The fixed half of a small propeller motor needs a body that holds two ball bearings, 3 x 8 x 3 mm, and a wound stator with a 9.6 mm bore and 5 mm height. Heights run from the mounting face: the stator sits at 5.4 to 10.4 mm, and its coils and the 27.4 mm rotor come down to 3.9 mm. Four M3 screws rise 3 mm past that face on a cross, one pair 16 mm apart and the other 19 mm. Three phase leads, 1.7 mm thick, leave side by side at 45° to the screws. The rotor pulls up with 10 N, reacts with 0.11 N m and runs only 0.2 mm from the stator. It works in dust and warm air, and 1,200 are made a year.

A 0.2 mm air gap makes alignment the main problem. I turn the part from 6061-T6 bar and cut the tube and both bearing seats in one chucking, so they share an axis. The seats are 7.99 mm in diameter, a light press, and lie at the two ends of the tube against a middle shoulder. The bearings' centres are then 7.8 mm apart.

The tube is 9.57 mm outside, leaving only 0.79 mm of wall at the upper seat. A pressed-on stator would close that seat, so the stator is bonded with 0.03 mm of play. An 11 mm ledge sets its height.

The foot is 26 mm across and 3 mm thick, which gives the screws their full 3 mm of thread and stays 0.9 mm below the coils. Windows are milled between four 5.6 mm spokes that carry the M3 holes. A 6.6 mm gap in the rim lets the leads out. The finish is black anodising.

The part in CadQuery (millimetres):

```python
"""Motor base."""

from math import asin, cos, degrees, radians, sin
import cadquery as cq

M3 = 3
FOOT_PITCHES = (16, 19)  # standard motor foot, four M3 on a cross
BASE_D = 26
BASE_T = 3
BASE_WINDOW_R = (6.4, 11.2)
BASE_SPOKE = 5.6
LEAD_GAP = 6.6
LEDGE_D = 11
TUBE_D = 9.57  # bonded: a press fit would close the upper bearing seat
TUBE_TOP = 10.8
TUBE_WAIST = 6.9
BEARING = (3, 8, 3)  # MR83ZZ
STATOR_Z = 5.4
BEARING_SEAT = BEARING[1] - 0.01  # N7
CORNER_R = 1.3
LEAD_IN = 0.3


def polar(r, angle):
    return r * cos(radians(angle)), r * sin(radians(angle))


FEET = [polar(FOOT_PITCHES[k % 2] / 2, 45 + 90 * k) for k in range(4)]


def windows(count, radii, spoke, first):
    """The openings between straight spokes; first is the angle of one spoke."""
    inner, outer = radii
    a_in, a_out = (180 / count - degrees(asin(spoke / 2 / r)) for r in radii)
    window = (
        cq.Workplane("XY")
        .moveTo(*polar(inner, -a_in))
        .threePointArc((inner, 0), polar(inner, a_in))
        .lineTo(*polar(outer, a_out))
        .threePointArc((outer, 0), polar(outer, -a_out))
        .close()
        .extrude(BASE_T)
        .edges("|Z")
        .fillet(CORNER_R)
    )
    return [window.rotate((0, 0, 0), (0, 0, 1), first + (k + 0.5) * 360 / count) for k in range(count)]


def section(points):
    """Half a section (radius, height), to be revolved about Z."""
    return cq.Workplane("XZ").polyline(points).close()


seat, width = BEARING_SEAT / 2, BEARING[2]
base = section([
    (seat + LEAD_IN, 0), (BASE_D / 2 - 0.6, 0), (BASE_D / 2, 0.6), (BASE_D / 2, BASE_T - LEAD_IN), (BASE_D / 2 - LEAD_IN, BASE_T),
    (LEDGE_D / 2, BASE_T), (LEDGE_D / 2, STATOR_Z), (TUBE_D / 2, STATOR_Z), (TUBE_D / 2, TUBE_TOP - LEAD_IN), (TUBE_D / 2 - 0.2, TUBE_TOP),
    (seat + 0.2, TUBE_TOP), (seat, TUBE_TOP - LEAD_IN), (seat, TUBE_TOP - width), (TUBE_WAIST / 2, TUBE_TOP - width),
    (TUBE_WAIST / 2, width), (seat, width), (seat, LEAD_IN),
]).revolve(360, (0, 0, 0), (0, 1, 0))

for window in windows(4, BASE_WINDOW_R, BASE_SPOKE, 45):
    base = base.cut(window)

# the phase leads leave here
lead_slot = (
    cq.Workplane("XY")
    .center(-BASE_D / 2, 0)
    .rect(10, LEAD_GAP)
    .extrude(BASE_T)
    .edges("|Z")
    .fillet(CORNER_R)
)
base = base.cut(lead_slot)
base = base.cut(cq.Workplane("XY").pushPoints(FEET).circle(M3 / 2).extrude(BASE_T))

result = base
```
